Joins a NEMA 17 motor to a screw's bearing housing, in line. Datum: screw axis and housing face; distances run toward the motor, in mm.
- Housing: M3 threads at ±26, ±10. A round retainer, 35 across, lies from 0.5 to 3.5 and is true to the axis; screw heads and a 17 mm nut behind it reach 10.5.
- Coupling: 19 across, from 13 to 38; clamp screws at 17.25 and 33.75, 6 off the axis, turned from above.
- Motor: 22 pilot, M3 threads on a 31 square, shaft 20 long. The shaft must pass 29.5 but stay short of 23.
- Cover above: rests 20 over the axis, M2.5 screws at 6.5 and 31.5, ±20.
- Connector bracket below: top 18.5 under the axis, from 20 on; M3 screws at 31, ±8.
- Wires pass 23 out, beyond 30.
- Torque 0.6 N m. 150 a year.

The motor's shaft and the screw must share one line, so both locating bores, 35 for the retainer and 22 for the motor's pilot, are cut in one set-up. The block is milled from 6061-T6 bar and is 45 long. That puts the shaft's tip at 25, through the coupling's hub and 2 short of the screw.

The 35 mm recess is 11 deep, to swallow screw heads and nut. The 22 mm bore leaves 1.5 round the coupling. A hatch of 26 x 19 in the top lets a key reach both clamp screws.

The body is 45 wide, inside the wires. Only a 6 mm flange spreads to 60, for the housing screws. The motor's screws run the whole length from the housing side, with sunk heads. A 1.5 mm step underneath seats the bracket, and threads in the top hold the cover.

The part in CadQuery (millimetres):

```python
"""Motor seat. The hatch on top gives a key its way to the coupling's clamp screws.

The screw's axis runs along x at y = 0, z = 28. The housing face is at x = -319, and the motor lies toward -x.
"""

import cadquery as cq

UP = (0, 0, 1)
DOWN = (0, 0, -1)
SIDES = (-1, 1)


class Thread:
    def __init__(self, d, pitch, core, clear):
        self.d = d
        self.pitch = pitch
        self.core = core
        self.clear = clear


M25 = Thread(2.5, 0.45, 2.05, 2.9)
M3 = Thread(3, 0.5, 2.5, 3.4)
RUN_OUT = 3  # pitches drilled below a blind thread
LEAD_IN = 0.4


def four(a, b):
    """The corners of a rectangle about the origin."""
    return [(i * a, j * b) for i in SIDES for j in SIDES]


AXIS_Z = 28  # height of the screw
BASE_L = 600
RAIL_END = BASE_L / 2
RAIL_W = 60
SKIRT_Z = 6.5
COVER_THREAD = 6
HOUSING_BOLTS = [(x, s * 20) for x in (-325.5, -350.5) for s in SIDES]
PORT_X = -360
THRUST_W = 7
LIP_T = 2.5
RETAINER_D = 35
RETAINER_NOSE = 3
RETAINER_GAP = 0.5
THRUST_X = -RAIL_END - LIP_T
NOSE_X = THRUST_X - 2 * THRUST_W
RETAINER_X = NOSE_X - RETAINER_NOSE
SEAT_X = RETAINER_X + RETAINER_GAP
SEAT_L = 45
SEAT_W = 45
SEAT_H = 40
SEAT_FLANGE = 6
SEAT_RECESS = 11
SEAT_TOP, SEAT_BOTTOM, MOTOR_X = AXIS_Z + SEAT_H / 2, AXIS_Z - SEAT_H / 2, SEAT_X - SEAT_L
SEAT_BOLTS = four(26, 10)
MOTOR_BOLTS, MOTOR_CBORE_D, MOTOR_CBORE_H = four(15.5, 15.5), 6, 4
COUPLING_X = -332
COUPLING_L = 25
HATCH_L, HATCH_W, HATCH_R, HATCH_Z = 26, 19, 3.5, 32
PILOT_D = 22
BRACKET_T = 3
BRACKET_L = 42
BRACKET_Z, BRACKET_STEP_X, BRACKET_THREAD = SKIRT_Z + BRACKET_T, PORT_X + BRACKET_L / 2 + 0.5, 6.5
BRACKET_BOLTS = [(-350, s * 8) for s in SIDES]


def tapped(body, z, normal, points, thread, depth):
    """Blind threads in the level face at z that looks along normal."""
    face = cq.Workplane(cq.Plane(origin=(0, 0, z), xDir=(1, 0, 0), normal=normal))
    return (
        body.copyWorkplane(face)
        .pushPoints(points)
        .hole(thread.d, depth)
        .pushPoints(points)
        .hole(thread.core, depth + RUN_OUT * thread.pitch)
    )


HATCH_X = COUPLING_X - COUPLING_L / 2

housing_face = cq.Workplane("YZ", origin=(SEAT_X, 0, AXIS_Z))

seat = housing_face.rect(SEAT_W, SEAT_H).extrude(-SEAT_L)
seat = seat.union(housing_face.rect(RAIL_W, SEAT_H).extrude(-SEAT_FLANGE))

seat = (
    seat.copyWorkplane(housing_face)
    .pushPoints([(0, 0)])
    .hole(RETAINER_D, SEAT_RECESS)
    .pushPoints([(0, 0)])
    .hole(PILOT_D)
)
seat = seat.faces(">X").edges("%CIRCLE").chamfer(LEAD_IN)
seat = seat.faces("<X").edges("%CIRCLE").chamfer(LEAD_IN)

seat = (
    seat.copyWorkplane(housing_face)
    .pushPoints(MOTOR_BOLTS)
    .cboreHole(M3.clear, MOTOR_CBORE_D, MOTOR_CBORE_H)
    .pushPoints(SEAT_BOLTS)
    .hole(M3.clear)
)

hatch = (
    cq.Workplane("XY", origin=(HATCH_X, 0, HATCH_Z))
    .rect(HATCH_L, HATCH_W)
    .extrude(SEAT_TOP - HATCH_Z)
    .edges("|Z")
    .fillet(HATCH_R)
)
seat = seat.cut(hatch)
seat = tapped(seat, SEAT_TOP, UP, HOUSING_BOLTS, M25, COVER_THREAD)

bracket_step = cq.Workplane("XY", origin=(MOTOR_X, 0, SEAT_BOTTOM)).box(
    BRACKET_STEP_X - MOTOR_X, SEAT_W, BRACKET_Z - SEAT_BOTTOM, centered=(False, True, False)
)
seat = seat.cut(bracket_step)
seat = tapped(seat, BRACKET_Z, DOWN, BRACKET_BOLTS, M3, BRACKET_THREAD)

result = seat
```
